Inside a restaurant robot's base, this deck holds the electronics. Measured from the robot's axis and the deck's underside, y forward, it stands on M5 posts at (±146, 108) and carries others at (±120, 20). It takes a motor driver (M4, 141 × 70 mm, about (0, 32)), a computer (M4, 95 × 124, about (0, −105)), two boards on M3 standoffs (75 × 81, about (±120, −37)) and a lidar (63 × 63, about (0, 132)); leads pass at (±90, 30), (96, −108) and (−114, 109), and a 12 mm hose at (−96, −108).

Two uprights present faces at radius 171, 130 degrees either side of front, for M4 screws 14 mm apart at z = 20; wheel covers snap into 10 mm grommets at (±190, ±50, −15); M4 screws also hold a charging port at (−172, −17) and (−172, −70), and from below the base shell at (±35, −183) and buffers at (±124, −42), which push up with 200 N. Surrounding shells leave a radius of 200 mm, and 3,000 decks are needed yearly.

Many screw positions in one plane, plus six faces standing across it, suit punched and folded sheet. I use 2.5 mm DC01, which draws and bends well, on a turret press and brake; one deck per robot doesn't earn its own die.

The disc is 392 mm across. Two tabs fold up to meet the uprights and four fold down to hold the wheel covers' grommets, with reliefs beside every bend. An M4 thread in 2.5 mm has only 3.6 turns, so the threads are drawn into collars 0.8 mm high, which brings them to 4.7. Each collar stands on the side away from the part it holds, so that part lies flat.

Openings of 76 × 70 mm under driver and computer let air reach them. Five 18 mm holes take grommets for the leads and the hose. Zinc plating follows forming.

CAD program (FreeCAD, mm):

```python
"""Lower deck."""

import math

import FreeCAD as App
import Part
from FreeCAD import Vector

CHASSIS_Z = 64
CHASSIS_T = 4
FLOOR_Z = CHASSIS_Z + CHASSIS_T
POST_L = 100
DECK_T, DECK_R = 2.5, 196
LOWER_Z = FLOOR_Z + POST_L + DECK_T  # top of the electronics deck
UPPER_Z = LOWER_Z + POST_L + DECK_T  # top of the deck under the tub
COLLAR_H = {3: 0.5, 4: 0.8}  # collars drawn in the steel decks, as high as the metal of their holes gives
RELIEF = 8
RELIEF_R = 1.4
UPRIGHT_ANGLE = 130
UPRIGHT_R = 179
UPRIGHT_W = 50
UPRIGHT_T = 16
TIE_Z, TIE_PITCH = (LOWER_Z + 17.5, UPPER_Z - 20), 14  # screws from the uprights into the decks' tabs
ARM_X = 124
BUFFER_Y = -42
BOARD_HOLES = (75, 81)
BOARD_AT = (120, -37)
DRIVER_Y = 32
DRIVER_HOLES = (141, 70)
COMPUTER_Y = -105
COMPUTER_HOLES = (95, 124)
LIDAR_Y = 132
LIDAR_HOLES = 63
STUD_HOLE = 10
STUD_TAB = 20
CLEAR = {3: 3.4, 3.5: 3.9, 4: 4.5, 5: 5.5}  # clearance holes; a hole of 3, 4, 5 or 6 is a thread
STANDOFF_HOLE = 4.2


def polar(radius, degrees):
    """A place in plan: the angle runs from the front toward the right."""
    return radius * math.sin(math.radians(degrees)), radius * math.cos(math.radians(degrees))


def both(*places):
    """Places on the right, and their twins on the left."""
    return [(side * x, y) for side in (-1, 1) for x, y in places]


def corners(middle, size):
    return [(middle[0] + i * size[0] / 2, middle[1] + j * size[1] / 2) for i in (-1, 1) for j in (-1, 1)]


LOWER_POSTS, UPPER_POSTS = both((146, 108)), both((120, 20))
BUFFERS = both((ARM_X, BUFFER_Y))
BASE_TABS = both((35, -183))
PORT_SCREWS = [(-172, -17), (-172, -70)]
BOARD_SCREWS = [p for c in both(BOARD_AT) for p in corners(c, BOARD_HOLES)]
DRIVER_SCREWS = corners((0, DRIVER_Y), DRIVER_HOLES)
COMPUTER_SCREWS = corners((0, COMPUTER_Y), COMPUTER_HOLES)
LIDAR_SCREWS = corners((0, LIDAR_Y), (LIDAR_HOLES, LIDAR_HOLES))
COVER_STUD = (190, 50, 153)
MOTOR_PASS, REAR_PASS, FRONT_PASS = (90, 30), (96, -108), (114, 109)  # the front one leaves room for the battery's plug and the bend behind it
DECK_PASSES, GROMMET = both(MOTOR_PASS, REAR_PASS) + both(FRONT_PASS)[:1], (18, 13)  # passages in the electronics deck; the hole and the bore of their grommets
UP = Vector(0, 0, 1)
DOWN = Vector(0, 0, -1)
ASTERN = Vector(0, -1, 0)


def rod(at, way, d, length):
    """A round bar from a point along a direction."""
    return Part.makeCylinder(d / 2, length, Vector(*at), way)


def holes(places, d, t):
    """Round holes, to be taken out of a sheet that lies on z = 0 to t."""
    return [rod((x, y, -t), UP, d, 3 * t) for x, y in places]


def window(width, length, radius, corner, t):
    """A rounded rectangle, to be taken out of a sheet that lies on z = 0 to t."""
    block = Part.makeBox(width, length, 3 * t, Vector(*corner, -t))
    upright = [e for e in block.Edges if abs(e.Length - 3 * t) < 1e-6]
    return block.makeFillet(radius, upright)


def facing(at, degrees):
    """The place whose +y points along that angle."""
    return App.Placement(Vector(*at, 0), App.Rotation(UP, -degrees))


def collars(threads, t, way=DOWN):
    """Drawn out of a sheet that lies on z = 0 to t; they stand on the side away from what is screwed to it."""
    return [rod((*p, t if way == UP else 0), way, d + t, COLLAR_H[d]) for places, d in threads for p in places]


def taps(threads, t):
    """The tapped holes through sheet and collars."""
    return [hole for places, d in threads for hole in holes(places, d, t)]


def flange(t, width, rise, bores, tapped=False):
    """A flange of sheet that lies on z = 0 to t: its outer face stands at y = 0, its tip at z = rise; bores are (x, z, d)."""
    root, other, k = (0, t, 1) if rise > 0 else (t, 0, -1)
    bend = root + k * 2 * t  # height of the bend's axis, at y = -2 * t
    s = math.sqrt(0.5)

    def at(y, z):
        return Vector(-width / 2, y, z)

    outline = [
        Part.LineSegment(at(-2 * t - 4, root), at(-2 * t, root)),
        Part.Arc(at(-2 * t, root), at(-2 * t + 2 * t * s, bend - k * 2 * t * s), at(0, bend)),
        Part.LineSegment(at(0, bend), at(0, rise)),
        Part.LineSegment(at(0, rise), at(-t, rise)),
        Part.LineSegment(at(-t, rise), at(-t, bend)),
        Part.Arc(at(-t, bend), at(-2 * t + t * s, bend - k * t * s), at(-2 * t, other)),
        Part.LineSegment(at(-2 * t, other), at(-2 * t - 4, other)),
        Part.LineSegment(at(-2 * t - 4, other), at(-2 * t - 4, root)),
    ]
    part = Part.Face(Part.Wire([c.toShape() for c in outline])).extrude(Vector(width, 0, 0))
    if tapped:
        part = part.fuse([rod((x, -t, z), ASTERN, d + t, COLLAR_H[d]) for x, z, d in bores])
    return part.cut([rod((x, 0, z), ASTERN, d, 2 * t) for x, z, d in bores])


def flange_room(place, t, width):
    """What a sheet's outline gives up to a flange and its reliefs."""
    return window(width, 90, RELIEF_R, (-width / 2, -2 * t - 3), t).transformed(place.toMatrix())


def tie_places():
    """Where the decks' tabs meet the uprights."""
    return [facing(polar(UPRIGHT_R - UPRIGHT_T / 2, side * UPRIGHT_ANGLE), side * UPRIGHT_ANGLE) for side in (-1, 1)]


def cover_places():
    """Where the lower deck's tabs face the wheel covers."""
    return [facing((side * COVER_STUD[0], k * COVER_STUD[1]), side * 90) for side in (-1, 1) for k in (-1, 1)]


def make_lower_deck():
    """Carries driver, computer, boards and lidar; two tabs stand up to the uprights, and four hang down to the wheel covers."""
    z, stud_z = (height - (LOWER_Z - DECK_T) for height in (TIE_Z[0], COVER_STUD[2]))
    from_above, from_below = [(PORT_SCREWS + DRIVER_SCREWS + COMPUTER_SCREWS, 4)], [(BASE_TABS + BUFFERS, 4)]

    # the disc's seam lies where an upright's tab takes its room
    deck = Part.makeCylinder(DECK_R, DECK_T).rotated(Vector(0, 0, 0), UP, 90 - UPRIGHT_ANGLE)
    rooms = [flange_room(place, DECK_T, UPRIGHT_W + 6) for place in tie_places()]
    rooms += [flange_room(place, DECK_T, STUD_TAB + 2 * RELIEF) for place in cover_places()]
    deck = deck.cut(rooms)

    openings = [window(76, 70, 10, (-38, y - 35), DECK_T) for y in (DRIVER_Y, COMPUTER_Y)]  # air for both
    openings += holes([(0, LIDAR_Y)], 2 * 26, DECK_T)
    openings += holes(BOARD_SCREWS + LIDAR_SCREWS, STANDOFF_HOLE, DECK_T)
    openings += holes(LOWER_POSTS + UPPER_POSTS, CLEAR[5], DECK_T)
    openings += holes(DECK_PASSES, GROMMET[0], DECK_T)
    deck = deck.cut(openings)

    deck = deck.fuse(collars(from_above, DECK_T) + collars(from_below, DECK_T, UP))
    deck = deck.cut(taps(from_above + from_below, DECK_T))

    tie = flange(DECK_T, 36, z + 10, [(k * TIE_PITCH / 2, z, 4) for k in (-1, 1)], tapped=True)
    stud = flange(DECK_T, STUD_TAB, stud_z - 9, [(0, stud_z, STUD_HOLE)])
    tabs = [tie.transformed(place.toMatrix()) for place in tie_places()]
    tabs += [stud.transformed(place.toMatrix()) for place in cover_places()]
    return deck.fuse(tabs).removeSplitter()


result = make_lower_deck()
Part.show(result)
```
